Background: a robot's arm tower has two posts, and each needs a foot that ties it to the rail below. The datum is the rail's top, under the post's centre.
- The post is a channel, 42.6 mm wide inside, open to the rear. Its front wall's inner face is 21.3 mm ahead, and its rear edges are 23.8 mm behind.
- Each side of the post has an M4 hole 18.2 mm up, on the centre.
- Rail holes for M4: two 16.4 mm behind, 8 mm to either side; one 15.6 mm ahead on the middle, whose screw also holds a motor mount in the rail.
- Screw heads stand on the post's front wall, inside, 15.8 mm up and 8 mm to either side.
- Four other screws tie the post to a cross member and keep it from tipping.
- Nothing may stick out of the post.

The foot has to join a floor to two walls and leave the middle free for screw heads and a driver. A U of folded sheet does that. It is laser-cut from 5052, which takes the two bends, and then painted. The sheet is 2.5 mm thick, a stock size of 5052; 2.66 mm is a steel gauge, in which 5052 isn't stocked. The post goes round the outside of the foot, so the thickness doesn't alter the fit.

It is 42 mm wide outside, 0.3 mm less than the post on each side, so it slips in and the screws can close the gap. From front to back it runs from 20.8 mm ahead to 23 mm behind, inside the post's outline. The legs are 26 mm high, which leaves 5.6 mm of metal above the side holes.

One screw in each leg is enough, because the cross member's screws stop the post from tipping. All five holes are 4.5 mm for M4, to take up the error of the folds.

The part in OpenSCAD (millimetres):

```openscad
// Upright foot.

$fn = 96;

NEAR = -1;
FAR = 1;
SIDES = [NEAR, FAR];
CHANNEL = 47.625;
HALF = CHANNEL / 2;
GRID = 8;
AXLE_Z = 50;
RAIL_TOP = AXLE_Z + HALF;
REAR_CROSS_X = -100;
TOWER_X = REAR_CROSS_X - CHANNEL;
PLATE = 2.5;  // a stock size of 5052
FOOT_WIDTH = 42;
FOOT_REAR = -23;
FOOT_FRONT = 20.8;
FOOT_HEIGHT = 26;
FOOT_SCREW_Z = 92;
FOOT_BOLT_X = -164;
MOUNT_X = 132;
HOLE_D = 4.5;
eps = 0.1;

half = FOOT_WIDTH / 2;

// A rectangle from bottom to top with its two lower corners rounded.
module trough(half, bottom, top, r) {
    hull() {
        for (way = SIDES)
            translate([way * (half - r), bottom + r]) circle(r);
        translate([-half, bottom + r]) square([2 * half, top - bottom - r]);
    }
}

// The section of the folded sheet, with an inside radius of its thickness.
module folded(t) {
    difference() {
        trough(half, 0, FOOT_HEIGHT, 2 * t);
        trough(half - t, t, FOOT_HEIGHT + eps, t);
    }
}

difference() {
    translate([FOOT_REAR, 0, 0])
        rotate([90, 0, 90])
            linear_extrude(FOOT_FRONT - FOOT_REAR) folded(PLATE);

    for (p = [[-MOUNT_X - TOWER_X, 0],
              for (way = SIDES) [FOOT_BOLT_X - TOWER_X, way * GRID]])
        translate([p[0], p[1], -eps])
            cylinder(d = HOLE_D, h = PLATE + 2 * eps);

    translate([0, 0, FOOT_SCREW_Z - RAIL_TOP])
        rotate([90, 0, 0])
            cylinder(d = HOLE_D, h = FOOT_WIDTH + 2 * eps, center = true);
}
```
